- Front cover of a small robot's body; it comes off whenever the battery is changed, with one screwdriver from outside.
- Datum: body's middle; x left, y back, z up, mm. Body 85 wide, 70 high. The cover ends at y −4.6 against the frame's band.
- Frame lip inside it: x ±41.3, z ±33.8, from y −11 back.
- Screw seats on the frame at y −8.6: x ±28.3 at z 31.2, and x 0 at z −31.2. Screws 2 mm, heads 3.8.
- Shoulder shafts leave at y 0, z 20.5, with Ø11.6 collars; hip shafts at x ±22 through the floor, same collars.
- Each arm's lead enters the body beside its shoulder collar, up to 9.5 from the shaft's axis, and swings ±90° about it with the arm.
- Battery front at y −22, x ±27.5. A foam block 56 x 18, 11 thick when squeezed, fills the way to the cover, centred on z 1.
- In a fall the battery brings 0.33 J into the foam. Children press the front with a thumb.
- Front no further than y −40. 40 a year, up to 50 °C.

The cover carries no joint, so it can be a thin shell: ABS, 1 mm thick, printed standing on its floor. The curved front then rises without supports and comes out smooth; only the roof is propped from inside.

The front is part of a drum of 52 mm radius with 8 mm side edges, its crown at y −34. That leaves the foam its 11 mm between wall and battery, and a curved wall resists a thumb better than a flat one. Two upright ribs, 1.2 mm wide and 2.8 mm high, stiffen it further. They stand at x ±30, just outside foam and battery, so a sliding pack never meets a hard edge.

At each screw a 7 mm pad reaches in to the frame's seat. The head sinks 1.8 mm and keeps 2 mm of plastic under it. Arc-shaped notches clear the servo collars: Ø22 mm at the shoulders, Ø12.6 mm at the hips. The shoulders' are larger because the arm's lead swings round the collar there; it keeps 1.5 mm to the notch's edge.

CAD program (build123d, mm):

```python
"""Chest cover."""

from build123d import *

HIP_X = 22
TORSO_Z = 86.5  # middle of the torso
SHOULDER_Z = 107
CLEAR = 2.3
HEAD_ROOM = 4.6
UNDER_HEAD = 2
COLLAR_D = 11.6
TORSO_W, TORSO_H = 85, 70
WALL = 1  # of the covers
CHEST_RIB_X, CHEST_RIB_H = 30, 2.8  # beyond the battery's ends
CHEST_Y, CHEST_R, CHEST_EDGE = -34, 52, 8
BAND_W = 9.2
SHOULDER_OPENING, HIP_OPENING = 22, COLLAR_D + 1
SHOULDER_UP = SHOULDER_Z - TORSO_Z
RIB = 1.2
CHEST_SCREWS = [(28.3, 1), (-28.3, 1), (0, -1)]  # x, and in the roof or the floor; driven from outside, beside the head and between the legs
CHEST_SCREW_Y, CHEST_SCREW_SUNK = -8.6, 1.8
CHEST_PAD_Z = TORSO_H / 2 - CHEST_SCREW_SUNK - UNDER_HEAD
WELL_D = 7  # round a sunk screw of a cover
X = Vector(1, 0, 0)
Z = Vector(0, 0, 1)
BOTTOM = (Align.CENTER, Align.CENTER, Align.MIN)
CUT = Mode.SUBTRACT


def both(size, middle=0):
    return middle - size / 2, middle + size / 2


def block(xs, ys, zs, mode=Mode.ADD):
    """A box between three pairs of limits."""
    with Locations(tuple(sum(pair) / 2 for pair in (xs, ys, zs))):
        Box(*(abs(b - a) for a, b in (xs, ys, zs)), mode=mode)


def rod(start, way, d, length, mode=Mode.ADD):
    """A boss, or with CUT a hole, from start along way."""
    with Locations(Plane(start, z_dir=way)):
        Cylinder(d / 2, length, align=BOTTOM, mode=mode)


def chest_drum(inset):
    """The drum from which the chest is cut, about x."""
    with BuildPart() as drum:
        with BuildSketch() as section:
            with Locations((0, CHEST_Y + inset)):
                Rectangle(TORSO_W - 2 * inset, CHEST_R - inset, align=(Align.CENTER, Align.MIN))
            fillet(section.vertices().group_by(Axis.Y)[0], CHEST_EDGE - inset)
        revolve(axis=Axis((0, CHEST_Y + CHEST_R, 0), X))
    return drum.part.rotate(Axis((0, CHEST_Y + CHEST_R, 0), X), 180)


def cover_openings():
    # half of each opening round a servo's output
    rod((-TORSO_W, 0, SHOULDER_UP), X, SHOULDER_OPENING, 2 * TORSO_W, CUT)
    for s in (1, -1):
        rod((s * HIP_X, 0, -TORSO_H / 2), Z, HIP_OPENING, WALL, CUT)


with BuildPart() as chest:
    add(chest_drum(0))
    block(both(2 * TORSO_W), (2 * CHEST_Y, -BAND_W / 2), both(TORSO_H), Mode.INTERSECT)
    with BuildPart(mode=CUT):
        add(chest_drum(WALL))
        block(both(2 * TORSO_W), (2 * CHEST_Y, 0), both(TORSO_H - 2 * WALL), Mode.INTERSECT)
        for x, up in CHEST_SCREWS:  # pads
            rod((x, CHEST_SCREW_Y, up * CHEST_PAD_Z), up * Z, WELL_D, TORSO_H, CUT)
        with BuildPart(mode=CUT):  # two ribs against a thumb's push, clear of the battery and its foam
            for x in both(2 * CHEST_RIB_X):
                block(both(RIB, x), (CHEST_Y, 0), both(TORSO_H))
            add(chest_drum(WALL + CHEST_RIB_H), mode=CUT)
    for x, up in CHEST_SCREWS:
        rod((x, CHEST_SCREW_Y, up * CHEST_PAD_Z), up * Z, CLEAR, UNDER_HEAD, CUT)
        rod((x, CHEST_SCREW_Y, up * TORSO_H / 2), -up * Z, HEAD_ROOM, CHEST_SCREW_SUNK, CUT)
    cover_openings()

result = chest.part
```
